Background: the link between shoulder and elbow of a 6 kg handling arm. Datum: shoulder axis along y, mid-plane y = 0, x toward the elbow; mm.

- The shoulder end swings in a slot 65 wide, between cheeks that reach 92 from the axis.
- Shoulder reducer, from y = -31 to 13: flange 150 across seated at y = -10, body 124, twelve M6 on a 137 circle.
- Hollow trunnion at y = 29.5: spigot 50, six M5 on a 64 circle. Two 6.5 mm cables enter through it.
- Elbow axis: parallel, at x = 625. Elbow reducer's face at y = -52, 76 across: eight M6 and one 6 mm pin on a 58 circle.
- The cables leave on the elbow axis through a bush 38 across and 12 deep.
- The forearm, 87 across at most, folds past in the plane y = -150.
- Peaks: 750 N m at the shoulder, 280 at the elbow. The waist's peak of 600 N m bends the arm sideways when it lies level, and twists it when it stands upright. Twist at rest: 30 N m.
- Visible, sculpted; 150 a year.

Cables run inside and the outside is sculpted, so this is a hollow sand casting in A356, parted along its length with draft on both halves. Walls are 6 mm.

The hub is 59 mm wide, 3 mm clear of each cheek, and holds the reducer in a milled pocket. Just outside the hub the arm is still only 54 mm wide, to pass between the cheeks, but about 120 mm deep. That is its weakest place: 750 N m over roughly 71,000 mm³ gives about 11 MPa. Sideways it has only some 30,000 mm³, so the waist's 600 N m gives up to 20 MPa; as twist, they put about 14 MPa of shear on the thinnest wall there. All are low for this alloy. Beyond the cheeks it swells to about 130 mm, which adds stiffness in bending and twist.

On the forearm's side the flank stays within 63 mm of the mid-plane, so the folded forearm passes it.

The head ends in a flat milled face with a 2 mm recess that centres the elbow reducer. A boss 21 mm deep behind it holds the M6 threads, the pin and the cable bush. A passage joins the hub to the hollow arm for the cables.

The part in CadQuery (millimetres):

```python
"""Upper arm."""

import math
import cadquery as cq

UPPER_L = 625
TIGHT = 0.02  # a dowel's hole is so much under size
LEAD = 0.5  # chamfer at the mouth of a milled seat


def facing(at, x=0):
    """The workplane that looks along -Y, at that y; holes go from it towards +Y."""
    return cq.Workplane("XZ", origin=(x, at, 0))


def polar(r, angle):
    return r * math.cos(math.radians(angle)), r * math.sin(math.radians(angle))


def seat(d, depth, at, x=0):
    """The tool for a round seat with a chamfered mouth, from y = at towards +Y."""
    profile = [(0, depth), (d / 2, depth), (d / 2, LEAD), (d / 2 + LEAD, 0), (0, 0)]
    return cq.Workplane("XY", origin=(x, at, 0)).polyline(profile).close().revolve(360, (0, 0, 0), (0, 1, 0))


def section(x, y0, y1, z0, z1, n, slope):
    """The outline across X at x, widest at z = 0. n: 2 an ellipse, 6 nearly square. Both halves lean in by slope, the draft."""
    y, half, edges = (y0 + y1) / 2, (y1 - y0) / 2, []
    for high in (z1, z0):
        lean = min(slope * abs(high), 0.6 * half)
        turns = [k * math.pi / 400 for k in range(401)]
        rise = [abs(math.sin(t)) ** (2 / n) if 0 < k < 400 else 0 for k, t in enumerate(turns)]
        fine = [cq.Vector(x, y + (half - lean * r) * math.copysign(abs(math.cos(t)) ** (2 / n), math.cos(t)), high * r) for t, r in zip(turns, rise)]
        run = [0]
        for a, b in zip(fine, fine[1:]):
            run.append(run[-1] + (b - a).Length)
        points = [fine[0]]
        for k in range(1, 16):
            s = run[-1] * k / 16
            i = max(j for j in range(400) if run[j] <= s)
            points.append(fine[i] + (fine[i + 1] - fine[i]) * ((s - run[i]) / (run[i + 1] - run[i])))
        points.append(fine[-1])
        ways = [cq.Vector(0, -lean, way * high).normalized() * (run[-1] / 16) for way in (1, -1)]
        edges.append(cq.Edge.makeSpline(points, ways, parameters=list(range(17)), scale=False))
    return cq.Wire.assembleEdges(edges)


def rounded(row, depth):
    """Rows that close an end over depth with a dome."""
    x, y0, y1, z0, z1, n = row
    y, out = (y0 + y1) / 2, []
    for f in (0.12, 0.2, 0.3, 0.4, 0.5, 0.6, 0.7, 0.8, 0.87, 0.93, 0.97, 0.99, 1):
        out.append((x + depth * (1 - math.sqrt(1 - f * f)), y + (y0 - y) * f, y + (y1 - y) * f, z0 * f, z1 * f, n))
    return out


def even(rows, count):
    """Rows at even steps, on curves that pass through the given ones and never overshoot them."""
    steps = [math.hypot(b[0] - a[0], max(abs(v - u) for u, v in zip(a[1:5], b[1:5]))) for a, b in zip(rows, rows[1:])]
    rates = [[(v - u) / h for u, v in zip(a, b)] for a, b, h in zip(rows, rows[1:], steps)]
    slopes = [rates[0], *([2 * p * q / (p + q) if p * q > 0 else 0 for p, q in zip(a, b)] for a, b in zip(rates, rates[1:])), rates[-1]]
    out = []
    for i in range(count):
        s, k = i * sum(steps) / (count - 1), 0
        while k < len(steps) - 1 and s > steps[k]:
            s, k = s - steps[k], k + 1
        t, h = s / steps[k], steps[k]
        out.append([(1 + 2 * t) * (1 - t) ** 2 * a + t * (1 - t) ** 2 * h * p + t * t * (3 - 2 * t) * b + t * t * (t - 1) * h * q
                    for a, b, p, q in zip(rows[k], rows[k + 1], slopes[k], slopes[k + 1])])
    return out


def inward(rows, wall):
    """The rows of the room behind a wall."""
    near = [(rows[max(k - 1, 0)], rows[min(k + 1, len(rows) - 1)]) for k in range(len(rows))]
    return [(r[0], *(r[i] + wall * math.hypot(1, (b[i] - a[i]) / (b[0] - a[0])) * (1 if i % 2 else -1) for i in range(1, 5)), r[5]) for r, (a, b) in zip(rows, near)]


def body(rows, end, count):
    """A smooth solid along X through rows (x, y0, y1, z0, z1, n); a dome of depth end closes the last one. It parts at z = 0."""
    rows = even([*rows[:-1], *rounded(rows[-1], -end)[::-1]], count)
    near = [(rows[max(k - 1, 0)], rows[min(k + 1, len(rows) - 1)]) for k in range(len(rows))]
    steep = [min(math.hypot(1, max(abs(b[1] - a[1]), abs(b[2] - a[2])) / (b[0] - a[0])), 4) for a, b in near]
    return cq.Workplane(obj=cq.Solid.makeLoft([section(*r, math.tan(math.radians(1.3)) * s) for r, s in zip(rows, steep)]))


def roofed(start, end, r, x=0):
    """A slab across Y whose two faces have draft from a parting at z = 0."""
    rise = r * math.tan(math.radians(1.3))
    corners = [(start, r), (end, r), (end + rise, 0), (end, -r), (start, -r), (start - rise, 0)]
    return cq.Workplane("YZ", origin=(x - r, 0, 0)).polyline(corners).close().extrude(2 * r)


HUB_Y, HEAD_Y = 29.5, -54  # half width of the hub; flat face of the head
HUB_ROWS = [(-35, 78.5), (-20, 84), (0, 86), (20, 84), (35, 78.5)]  # y, radius
ARM_ROWS = [(55, -25, 25, -58, 50, 2.6), (90, -27, 27, -72, 48, 2.6), (114, -46, 49, -87, 48, 2.4), (148, -60, 68, -100, 49, 2.3), (190, -60, 69, -102, 45, 2.3),
            (240, -58, 67, -97, 40, 2.3), (290, -57, 65, -83, 39, 2.3), (340, -57, 64, -68, 48, 2.3), (390, -60, 69, -61, 63, 2.3),
            (440, -63, 73, -66, 78, 2.3), (485, -58, 72, -75, 82, 2.3), (525, -48, 63, -72, 75, 2.3), (560, -50, 53, -61, 57, 2.2),
            (592, -74, 43, -61, 60, 2.1), (UPPER_L + 64, -104, 34, -64, 64, 2)]
ARM_END = 64

# flange: diameter, thickness, depth behind it; bolts and out: pitch circle, count, thread
SHOULDER_GEAR = {"flange": (150, 9, 12), "bolts": (137, 12, 6), "body": 124}
ELBOW_GEAR = {"carrier": 76, "out": (58, 8, 6)}


def bolts(plane, circle):
    return plane.polarArray(circle[0] / 2, 180 / circle[1], 360, circle[1])


def flange_seat(g):
    return -g["flange"][1] - g["flange"][2]


STOCK = 3  # on cast faces that are machined
HEAD_HOLE = 34
CAST_WALL = 7
SHOULDER_PAD = -31
TRUNNION_PILOT = 50
HUB_SEAT, HUB_WALL = SHOULDER_PAD - flange_seat(SHOULDER_GEAR), 21.5
HEAD_BOSS = HEAD_Y + 21
THROAT_SEAT = 38
THROAT_DEPTH = 12


def arm_outside():
    far = (
        cq.Workplane("XY", origin=(UPPER_L - 95, -400, -90))
        .box(180, 400, 180, centered=False)
        .cut(roofed(HEAD_Y - 2, 200, 100, UPPER_L))
    )
    hub = (
        cq.Workplane("XY")
        .moveTo(0, HUB_ROWS[0][0])
        .lineTo(HUB_ROWS[0][1], HUB_ROWS[0][0])
        .spline([(r, y) for y, r in HUB_ROWS[1:]], includeCurrent=True)
        .lineTo(0, HUB_ROWS[-1][0])
        .close()
        .revolve(360, (0, 0, 0), (0, 1, 0))
        .rotate((0, 0, 0), (0, 1, 0), 180)
        .intersect(roofed(-HUB_Y - 2, HUB_Y + 2, 90))
    )
    return body(ARM_ROWS, ARM_END, 44).cut(far).union(hub)


def arm_room():
    rows = inward(ARM_ROWS, CAST_WALL - 1)[2:]
    rows[-1] = (rows[-1][0] - CAST_WALL, *rows[-1][1:])
    head = cq.Workplane("XY", origin=(UPPER_L - 5, HEAD_Y + CAST_WALL - 100, 0)).box(160, 200, 160)
    boss = facing(HEAD_Y, UPPER_L).circle(78 / 2).extrude(HEAD_Y - HEAD_BOSS)
    head_hole = facing(HEAD_Y - 9, UPPER_L).circle(HEAD_HOLE / 2).extrude(HEAD_Y - 9 - (HEAD_BOSS + 1))
    flange_r, body_r, pilot_r = (SHOULDER_GEAR["flange"][0] - 5) / 2, (SHOULDER_GEAR["body"] - 6) / 2, (TRUNNION_PILOT - 6) / 2
    hub = (
        cq.Workplane("XY")
        .moveTo(0, -HUB_Y - 9)
        .lineTo(flange_r, -HUB_Y - 9)
        .lineTo(flange_r, HUB_SEAT - STOCK - 3)
        .tangentArcPoint((-3, 3))
        .lineTo(body_r, HUB_SEAT - STOCK)
        .lineTo(body_r, HUB_WALL - 3)
        .tangentArcPoint((-3, 3))
        .lineTo(pilot_r, HUB_WALL)
        .lineTo(pilot_r, HUB_Y + 9)
        .lineTo(0, HUB_Y + 9)
        .close()
        .revolve(360, (0, 0, 0), (0, 1, 0))
    )
    cable_way = cq.Workplane("YZ", origin=(50, HUB_WALL - 12.5, 0)).rect(24, 22).extrude(70).edges("|X").fillet(5)
    funnel = cq.Solid.makeLoft([section(*r, 0) for r in ((88, -14, 20, -36, 20, 3), (102, -23, 25, -58, 34, 2.6), (118, -30, 34, -70, 37, 2.4))])
    return (
        body(rows, ARM_END - CAST_WALL, 36)
        .cut(head)
        .cut(boss)
        .union(head_hole)
        .union(hub)
        .union(cable_way)
        .union(cq.Workplane(obj=funnel))
    )


piece = arm_outside().cut(arm_room())

# shoulder side of the hub
piece = piece.copyWorkplane(facing(-HUB_Y - 5)).hole(184, 5)
piece = piece.copyWorkplane(facing(-HUB_Y)).hole(SHOULDER_GEAR["flange"][0] + 1, HUB_Y + HUB_SEAT)
piece = piece.cut(seat(SHOULDER_GEAR["body"], 25, HUB_SEAT))
piece = bolts(piece.copyWorkplane(facing(HUB_SEAT)), SHOULDER_GEAR["bolts"]).cboreHole(5, 6, 15, 18)  # M6, the drill goes three pitches deeper

# head
piece = piece.copyWorkplane(facing(HEAD_Y - 5, UPPER_L)).hole(144, 5)
piece = piece.cut(seat(ELBOW_GEAR["carrier"], 2, HEAD_Y, UPPER_L))
piece = piece.copyWorkplane(facing(HEAD_Y + 2, UPPER_L)).hole(THROAT_SEAT, THROAT_DEPTH)
piece = piece.copyWorkplane(facing(HEAD_Y + 2, UPPER_L)).pushPoints([(58 / 2, 0)]).hole(6 - TIGHT, 12)
piece = bolts(piece.copyWorkplane(facing(HEAD_Y + 2, UPPER_L)), ELBOW_GEAR["out"]).cboreHole(5, 6, 14, 17)

# far side of the hub
piece = (
    piece.copyWorkplane(facing(HUB_SEAT))
    .pushPoints([polar(SHOULDER_GEAR["bolts"][0] / 2, a) for a in (60, 120, 240, 300)])
    .hole(6.6, HUB_Y - HUB_SEAT + 4)  # hold it on the mill
)
piece = piece.copyWorkplane(facing(HUB_Y)).hole(184, 5)
piece = piece.copyWorkplane(facing(HUB_WALL)).hole(TRUNNION_PILOT, HUB_Y - HUB_WALL + 1)
piece = piece.copyWorkplane(facing(HUB_WALL)).polarArray(64 / 2, 30, 360, 6).hole(5, HUB_Y - HUB_WALL)

result = piece
```
